Electronic branch breakers in a load center pick up their neutral by gripping a metal edge as they plug on. This part is that edge for the right-hand column.

Datum: the rail's fixing screw (y up the panel) and the floor of its slot in the plastic base (z forward).

- Twelve breakers, y -20.3 to -299.7, grip an edge 2.5 mm thick with its top at z 15.
- The slot is 2.7 mm wide between ribs 6.5 mm high. The inner rib starts at y -309, the outer only at y -276.
- At the bottom a ledge at z 6.7 covers y -307 to -312. A sprung catch 6 mm wide closes at y -134, z 11.7.
- A copper bracket, 14 mm wide and 20 mm high, bolts to the outer face at y 0, z 13, with an M4 clinch nut on the inner face.
- The rail must not go in on the wrong side.
- 100 A in all, shared among the rows.

The breakers' jaws fix the thickness, so the rail is a flat blank of 2.5 mm aluminium 6101-T6 standing on edge. This alloy conducts well and is hard enough to be gripped repeatedly. Tin keeps the contact face from oxidising.

From slot floor to top edge it is 15 mm high, or 37.5 mm². A notch 7.5 mm wide lets the catch close over it and leaves 28.8 mm². Only seven of the twelve rows feed through there, about 58 A, so the density is 2 A/mm².

The lower end has a toe that slides under the ledge. The rail then swings down into the catch. The upper end rises to 21 mm to give the bracket a full face round the 5.4 mm hole for the clinch nut.

A part-sheared button, 9.5 mm across and 1.2 mm proud, stands on the outer face at y -285. There the outer rib is missing. On the wrong side of the panel it meets the inner rib and the rail won't seat. Three 3 mm buttons are sheared in the same stroke.

CAD program (build123d, mm):

```python
"""Right rail. The fixing screw is at y 407 and the slot's floor at z 12; x runs outward from the middle of the thickness."""

from build123d import *

SIDES = LEFT, RIGHT = -1, 1
DEPTH = 98
WALL = 2.5
DECK = 14.5
UNDER = DECK - WALL
SEAT = DECK + 13  # height at which the branch breakers stand
CLINCH_HOLE = 5.4
RAIL = 2.5
RAIL_SPAN = (101, 414)
RAIL_TOP = SEAT - 0.5
RAIL_HEAD = 33
RAIL_CATCH, RAIL_NOTCH, RAIL_TOE = 273, (7.5, 23.5), (98, 18.5)
RAIL_KEY, RAIL_KEY_Z, RAIL_KEYS = 1.2, 20.3, [(105, 3), (122, 9.5), (265.5, 3), (280.5, 3)]
FOOT_Y = 407
FOOT_WIDE = 14
FOOT_SCREW = 25
CUT = Mode.SUBTRACT


def outline(points):
    """A polygon; a third number rounds that corner."""
    with BuildSketch() as sketch:
        Polygon(*[p[:2] for p in points], align=None)
        for x, y, r in (p for p in points if p[2:] and p[2]):
            fillet(sketch.vertices().sort_by_distance((x, y, 0))[0], r)
    face = sketch.face()
    return face if face.normal_at().Z > 0 else -face


def oblong(x0, x1, y0, y1, r=0):
    return outline([(x0, y0, r), (x1, y0, r), (x1, y1, r), (x0, y1, r)])


def disc(at, d):
    return Pos(*at) * Face(Wire.make_circle(d / 2))


def prism(face, start, end, draft=0, plane=Plane.XY):
    """The face extruded from start to end along the plane's normal; draft narrows it toward the end."""
    solid = Solid.extrude(face, (0, 0, abs(end - start)))
    if draft:
        solid = solid.draft(solid.faces().filter_by(Axis.Z, reverse=True), Plane.XY, draft)
    return plane.location * Pos(0, 0, start) * (solid if end > start else solid.mirror(Plane.XY))


side = RIGHT

across, (start, end), head = Plane.YZ, RAIL_SPAN, FOOT_Y - FOOT_WIDE / 2
with BuildPart() as rail:
    with BuildSketch(across):
        add(outline([(RAIL_TOE[0], UNDER, 0.5), (end, UNDER, 1), (end, RAIL_HEAD, 1), (head, RAIL_HEAD, 1), (head, RAIL_TOP),
                     (start, RAIL_TOP, 1), (start, RAIL_TOE[1]), (*RAIL_TOE, 0.5)]))
        add([oblong(RAIL_CATCH - RAIL_NOTCH[0] / 2, RAIL_CATCH + RAIL_NOTCH[0] / 2, RAIL_NOTCH[1], DEPTH), disc((FOOT_Y, FOOT_SCREW), CLINCH_HOLE)], mode=CUT)
    extrude(amount=RAIL / 2, both=True)
    for key in (disc((y, RAIL_KEY_Z), d) for y, d in RAIL_KEYS):
        add(prism(key, 0, side * (RAIL / 2 + RAIL_KEY), plane=across))
        add(prism(key, -side * RAIL, side * (RAIL_KEY - RAIL / 2), plane=across), mode=CUT)

result = rail.part
```
